A servo motor stands upright at the edge of a robot's turret, where people and swinging panels can knock it. It needs a guard on its outer side and over its top, open at the sides for cables and air.

- The turret offers a flat vertical face with four M6 threads, 80 mm apart across and 46 up. Their middle is the datum.
- The motor's axis lies 98 mm behind that face. Its body is 174 mm square, at heights 47 to 282. A plastic encoder cap, 124 across, reaches up to 332.
- A plug socket stands out on one side, to 103 mm from the axis.
- The guard must take a push of 200 N at its top without touching the motor.
- Dust and coolant splash.
- 3,000 a year.

One bent strip covers both sides that matter: a wall up the outside and a roof over the cap, joined by two 45° bends. At 230 mm wide it also covers the plug socket. The roof's underside lies 388 mm above the datum, clear of the cap, and reaches past the cap's far edge.

The wall stands on four screws at its foot, so a push at the top bends it like a spring board. From the upper screws to the top is 370 mm. In 4.76 mm sheet, 200 N gives 85 MPa and 8 mm of movement, and the motor is 11 mm away. In 3 mm sheet it would move four times as far and strike the motor.

S235 is laser-cut, its edges are brushed to a 0.3 mm break before bending, and powder coating follows. The corners are rounded by 12 mm, as people work beside it.

CAD program (CadQuery, mm):

```python
"""J1 hood. It lies on its wall's outer side: x runs up the wall from its foot edge, and z toward the motor.
The middle of the four screws, on the turret's face, is at x = 35, y = 0, z = 4.76."""

import math
import cadquery as cq

BRUSHED = 0.3  # edge break on laser blanks that are too long for the tumbler, and so are brushed
CLEAR = {4: 4.5, 5: 5.5, 6: 6.6, 8: 9, 10: 11, 12: 13.5, 16: 17.5, 20: 22}

# Sheet that is bent along y: its thickness, the straight legs, the angles between them, and the inside radius
J1_HOOD = 4.76, (382, 50, 128), (45, 45), 6
J1_HOOD_W, J1_HOOD_FOOT, J1_HOOD_BOLTS = 230, 35, (80, 46)


def on_bend(hinge, radius, angle):
    """The point (x, z) on a bend, at an angle from the bend's lowest point."""
    a = math.radians(angle)
    return hinge[0] + radius * math.sin(a), hinge[1] - radius * math.cos(a)


t, (wall, slope, top), (first, second), inner = J1_HOOD
outer = inner + t
full = first + second
lower = (wall, outer)
upper = on_bend(lower, slope, first + 90)
end = upper[1] + top

sheet = (
    cq.Workplane("XZ")
    .moveTo(0, 0)
    .lineTo(*on_bend(lower, outer, 0))
    .threePointArc(on_bend(lower, outer, first / 2), on_bend(lower, outer, first))
    .lineTo(*on_bend(upper, outer, first))
    .threePointArc(on_bend(upper, outer, first + second / 2), on_bend(upper, outer, full))
    .lineTo(upper[0] + outer, end)
    .lineTo(upper[0] + inner, end)
    .lineTo(*on_bend(upper, inner, full))
    .threePointArc(on_bend(upper, inner, first + second / 2), on_bend(upper, inner, first))
    .lineTo(*on_bend(lower, inner, first))
    .threePointArc(on_bend(lower, inner, first / 2), on_bend(lower, inner, 0))
    .lineTo(0, t)
    .close()
    .extrude(J1_HOOD_W / 2, both=True)
    .edges("(|Z and <X) or (|X and >Z)")
    .fillet(12)
)

# The rims of both skins: all edges but the bend lines and the short ones across the thickness
part = sheet.edges().filter(
    lambda e: e.geomType() != "LINE" or min(abs(e.Length() - n) for n in (t, J1_HOOD_W)) > 1
).chamfer(BRUSHED)

result = (
    part.copyWorkplane(cq.Workplane("XY", origin=(J1_HOOD_FOOT, 0, t)))
    .rarray(J1_HOOD_BOLTS[1], J1_HOOD_BOLTS[0], 2, 2)
    .hole(CLEAR[6])
)
```
